This pin is the upper pivot of a steered wheel on a heavy carrier: it is fixed in the wheel's cast jaw and swivels 30 degrees each way in a greased bush of 80 mm bore in the axle. Measured up from the jaw's lower face, the bush lies from -60.5 to -10.5 mm above a closed cap, the jaw's 80 mm bore ends at 60 mm, and a bracket plate with an 83 mm hole covers the jaw up to 72 mm; four M16 threads stand in the jaw at 47 by 32 mm from the axis, and the bracket's bend starts 47 mm to one side. The bush pushes sideways with 164 kN at rest, a 6 mm sensor shaft must pass down the axis into the cap from a sensor with an M20 x 1.5 thread, and the workshop must be able to draw the pin; 480 a year.

The pin is a short cantilever out of the jaw. The force acts 35 mm below it: 164 kN x 35 mm on an 80 mm pin is about 114 MPa. I turn it from 42CrMo4, then induction harden and grind journal and seat.

The journal is 79.9 mm, a running fit, and ends 1.5 mm above the cap. The seat is 80.08 mm and is shrunk into the jaw with 0.08 mm of interference.

Above it an 81.9 mm neck passes through the bracket, and a flange 142 mm across and 18 mm thick clamps bracket and jaw with the four screws. The flange is milled to 90 mm across flats, which clears the bracket's bend by 2 mm.

An 8.5 mm bore passes the sensor shaft. The M20 x 1.5 thread at its top, 30 mm deep, takes the sensor, and the puller once the sensor is out.

The model, in build123d:

```python
"""Kingpin, z up from the middle of the axle: the jaw's lower face lies at z = 170."""

from build123d import *

AXLE_TUBE = 200
EAR_T = 60
EAR_Z = AXLE_TUBE / 2 + EAR_T
KINGPIN_D = 80
KINGPIN_BORE = 8.5
KINGPIN_BUSH_L = 50
SPIGOT_D = 82
PULLER_THREAD = (20, 1.5, 30)
KINGPIN_FLANGE_D, KINGPIN_FLANGE_T, KINGPIN_FLATS, KINGPIN_SCREWS = 142, 18, 90, [(x, y) for x in (-47, 47) for y in (-32, 32)]
THRUST_T = 10
JAW_Z0 = EAR_Z + THRUST_T
JAW_Z1 = JAW_Z0 + 60
BRACKET_T = 12
KINGPIN_Z0, KINGPIN_Z1 = EAR_Z - KINGPIN_BUSH_L + 1, JAW_Z1 + BRACKET_T + KINGPIN_FLANGE_T
PRESS = 0.08
RUN = 0.1
CLEAR = {3: 3.4, 4: 4.5, 6: 6.6, 8: 9, 10: 11, 12: 13.5, 16: 17.5, 20: 22, 22: 23, 24: 26}  # clearance holes
CUT = Mode.SUBTRACT


def outline(corners, plane=Plane.XY):
    """A sketch through corners (x, y) or (x, y, radius)."""
    with BuildSketch() as sketch:
        Polygon(*[c[:2] for c in corners], align=None)
        for x, y, radius in (c for c in corners if len(c) == 3):
            fillet(sketch.vertices().sort_by_distance((x, y, 0))[0], radius)
    return plane * sketch.sketch


def discs(spots, diameter, plane=Plane.XY):
    with BuildSketch() as sketch:
        with Locations(*spots):
            Circle(diameter / 2)
    return plane * sketch.sketch


def chamfered(profile):
    """The points of a turned profile whose corners are (radius, z) or (radius, z, chamfer)."""
    points = []
    for before, corner, after in zip(profile[-1:] + profile, profile, profile[1:] + profile[:1]):
        at = Vector(corner[:2])
        ends = [at + (Vector(n[:2]) - at).normalized() * corner[2] for n in (before, after)] if len(corner) == 3 else [at]
        points += [(p.X, p.Y) for p in ends]
    return points


def half_section(profile):
    return outline(chamfered(profile), Plane.XZ)


def level(z):
    return Plane.XY.offset(z)


def kingpin_profile(plate, bore=0):
    """A flanged trunnion: journal, seat that is shrunk into the jaw, neck through the plate that lies on the jaw, and flange that is screwed down over both."""
    journal, seat, neck, under = (KINGPIN_D - RUN) / 2, (KINGPIN_D + PRESS) / 2, (SPIGOT_D - RUN) / 2, JAW_Z1 + plate
    return [(bore / 2, KINGPIN_Z0), (journal, KINGPIN_Z0, 1), (journal, JAW_Z0), (seat, JAW_Z0 + 1), (seat, JAW_Z1 + 1), (neck, JAW_Z1 + 3), (neck, under),
            (KINGPIN_FLANGE_D / 2, under, 1), (KINGPIN_FLANGE_D / 2, under + KINGPIN_FLANGE_T, 1), (bore / 2, under + KINGPIN_FLANGE_T)]


KINGPIN = kingpin_profile(BRACKET_T, KINGPIN_BORE)


def make_trunnion(profile):
    top = level(profile[-1][1])
    with BuildPart() as pin:
        revolve(half_section(profile), Axis.Z)
        extrude(discs(KINGPIN_SCREWS, CLEAR[16], top), -KINGPIN_FLANGE_T, mode=CUT)
        extrude(discs([(0, 0)], PULLER_THREAD[0], top), -PULLER_THREAD[2], mode=CUT)  # for the puller; the angle sensor or a plug shuts it
    return pin.part


with BuildPart() as pin:
    add(make_trunnion(KINGPIN))
    Box(2 * KINGPIN_FLANGE_D, KINGPIN_FLATS, 4 * KINGPIN_Z1, mode=Mode.INTERSECT)  # clears the bend of the chamber bracket

result = pin.part
```
